This is the fixed part of a small brushless motor whose outer bell turns. Origin: mounting face on the motor's axis, z up.

- Four M3 screws come from below and project 3.5 mm. They lie at radius 8 mm (45°, 225°) and 9.5 mm (135°, 315°), on a flat pad with an 8 mm hole in its middle.
- Two 3 x 7 x 3 mm bearings carry the shaft. Their outer end faces lie at z = 0 and z = 21.
- A wound stator, 9 mm bore and 13 mm high, is glued on from z = 6.5. It must run true to the bearings, as the air gap is 0.25 mm.
- The bell is 27.7 mm across, and its lower edge is at z = 4.6.
- Three 1.8 mm leads leave side by side toward -x.
- The propeller pulls the shaft up with 7.5 N, which a clip and washer on the shaft, below the mounting face, pass to the lower bearing's inner ring; torque is 0.11 N m. The windings need air from below.
- 2,000 a year.

Concentricity rules here, so the piece is turned from 6061-T6 bar, and only the holes, the lead slot and the scallops are left to the mill. It is then anodised with both bearing seats plugged, as the coat would close them by about 0.01 mm, as much again as the press.

A central tube, 8.96 mm outside, takes the stator with room for glue. An 11 mm shoulder sets its height. Each end has a 6.99 mm bearing seat, 3 mm deep, against a shoulder. The propeller's pull drives the lower bearing against its shoulder, so it does not depend on the press fit. About 1 mm of wall remains round the upper seat.

The foot is 4 mm thick. That leaves 0.6 mm below the bell, and the M3 screws end 0.5 mm short of its upper face.

Three 4 mm holes pass air up to the windings, and scallops 2.6 mm deep in the underside open them to the edge. A 6 mm slot passes the three leads, which are 5.6 mm wide together.

The model, in CadQuery:

```python
"""Motor base."""

import math
import cadquery as cq

MOTOR_HOLES = [(d / 2 * math.cos(math.radians(a)), d / 2 * math.sin(math.radians(a))) for d, a in ((16, 45), (19, 135), (16, 225), (19, 315))]
MOTOR_D, BASE_FOOT_D, BASE_T, BASE_RIM = 27.7, 24.5, 4, 1.2
SCALLOP_D, SCALLOP_R, SCALLOP_H = 16, 16, 2.6
TUBE_D, TUBE_TOP, TUBE_BORE, SHOULDER_D = 9, 21, 6, 11
BASE_VENT_D, BASE_VENT_R, LEAD_SLOT_W, LEAD_SLOT_R = 4, 9, 6, 9.5
BASE_VENT_ANGLES = (-90, 0, 90)
STATOR_Z = 6.5
GLUE_LINE = 0.02
LEAD_IN = 0.3
BEARING_D = 7
BEARING_W = 3
BEARING_PRESS = 0.01


def polar(radius, angle):
    return (radius * math.cos(math.radians(angle)), radius * math.sin(math.radians(angle)))


BASE_VENTS = [polar(BASE_VENT_R, a) for a in BASE_VENT_ANGLES]

seat, tube = (BEARING_D - BEARING_PRESS) / 2, TUBE_D / 2 - GLUE_LINE
base = (
    cq.Workplane("XZ")
    .polyline([
        (seat + LEAD_IN, 0), (BASE_FOOT_D / 2, 0), (MOTOR_D / 2, BASE_T - BASE_RIM), (MOTOR_D / 2, BASE_T), (SHOULDER_D / 2, BASE_T),
        (SHOULDER_D / 2, STATOR_Z), (tube, STATOR_Z), (tube, TUBE_TOP - LEAD_IN), (tube - LEAD_IN, TUBE_TOP), (seat + LEAD_IN, TUBE_TOP),
        (seat, TUBE_TOP - LEAD_IN), (seat, TUBE_TOP - BEARING_W), (TUBE_BORE / 2, TUBE_TOP - BEARING_W), (TUBE_BORE / 2, BEARING_W),
        (seat, BEARING_W), (seat, LEAD_IN),
    ])
    .close()
    .revolve(360, (0, 0, 0), (0, 1, 0))
    .copyWorkplane(cq.Workplane("XY"))
    .pushPoints(MOTOR_HOLES)
    .circle(1.5)
    .cutBlind(BASE_T)
    .pushPoints(BASE_VENTS)
    .circle(BASE_VENT_D / 2)
    .cutBlind(BASE_T)
    .pushPoints([(-LEAD_SLOT_R - 5, 0)])
    .slot2D(10 + LEAD_SLOT_W, LEAD_SLOT_W)
    .cutBlind(BASE_T)
    .polarArray(SCALLOP_R, 0, 360, 4)
    .circle(SCALLOP_D / 2)
    .cutBlind(SCALLOP_H)
)

result = base
```
